Fuses and plugs are reached through a hand opening in the robot's rear wall, a 3 mm plastic shell. Please design what shuts it against rain.

Measure from the middle of the wall's foot, u sideways and v up the wall. The opening is about 222 mm wide and runs from v = 80 to 146. Below it, at v = 58, a 25 mm hole lets out two cable bundles, which stay plugged in when the opening is used. Pads for 2.9 mm tapping screws are cemented behind the wall at u = ±130, v = 28 and 134.

A tank stands behind the wall with at least 25 mm free between them; it is taken off first. There is no load beyond a hand's push. 30 a year.

The cover must shut one opening and come off past cables that stay in place. A flat laser-cut sheet does both, in 1.5 mm 5052-H32, which does not rust where rain runs down. With its screw heads it uses about 4 mm of the 25 mm.

It is 280 × 146 mm, from v = 8 to 154. That laps the opening by 8 mm above and about 29 mm at each side, and takes in all four pads. The holes are 3.4 mm for the 2.9 mm screws, which leaves some play for the plastic wall to grow in the sun.

The sheet alone does not keep rain out: laid on dry, it lets water that runs down the wall creep behind its upper edge and into the opening 8 mm below. So it is bedded in a sealant that stays soft, in an unbroken bead around the hand opening. The cover still comes off by hand, and the bead is made good before it goes back on.

A slot 28 mm wide runs up from the lower edge and ends in a half circle around the cable hole, 1.5 mm clear of it. Being open at the foot, it lets the cover lift away over the cables. An 8 mm strip remains between the slot's end and the hand opening.

The part in FreeCAD (millimetres):

```python
"""Rear cover. Shuts the hand opening, through which fuses and plugs are reached once the tank is off."""

import FreeCAD as App
import Part
from FreeCAD import Vector

REAR_COVER, REAR_COVER_RIVETS, HARNESS_PORT_V = (-140, 140, 8, 154, 6), [(u, v) for u in (-130, 130) for v in (28, 134)], 58
SIGN_T = 1.5
CLEAR = {3: 3.4, 4: 4.5, 5: 5.5, 6: 6.6, 8: 9}


def panel(u0, u1, v0, v1, radius):
    """A plate of the sign's thickness with rounded corners."""
    plate = Part.makeBox(u1 - u0, v1 - v0, SIGN_T, Vector(u0, v0, 0))
    corners = [e for e in plate.Edges if abs(e.Length - SIGN_T) < 1e-6]
    return plate.makeFillet(radius, corners)


def harness_port(radius, v0, v1):
    """A slot, open at the bottom edge and round at the top."""
    left, right = Vector(-radius, v1, 0), Vector(radius, v1, 0)
    low_left, low_right = Vector(-radius, v0, 0), Vector(radius, v0, 0)
    wire = Part.Wire([
        Part.LineSegment(low_left, low_right).toShape(),
        Part.LineSegment(low_right, right).toShape(),
        Part.Arc(right, Vector(0, v1 + radius, 0), left).toShape(),
        Part.LineSegment(left, low_left).toShape(),
    ])
    return Part.Face(wire).extrude(Vector(0, 0, SIGN_T))


part = panel(*REAR_COVER)
part = part.cut(harness_port(14, -20, HARNESS_PORT_V))
for x, y in REAR_COVER_RIVETS:
    part = part.cut(Part.makeCylinder(CLEAR[3] / 2, SIGN_T, Vector(x, y, 0)))

result = part.removeSplitter()
Part.show(result)
```
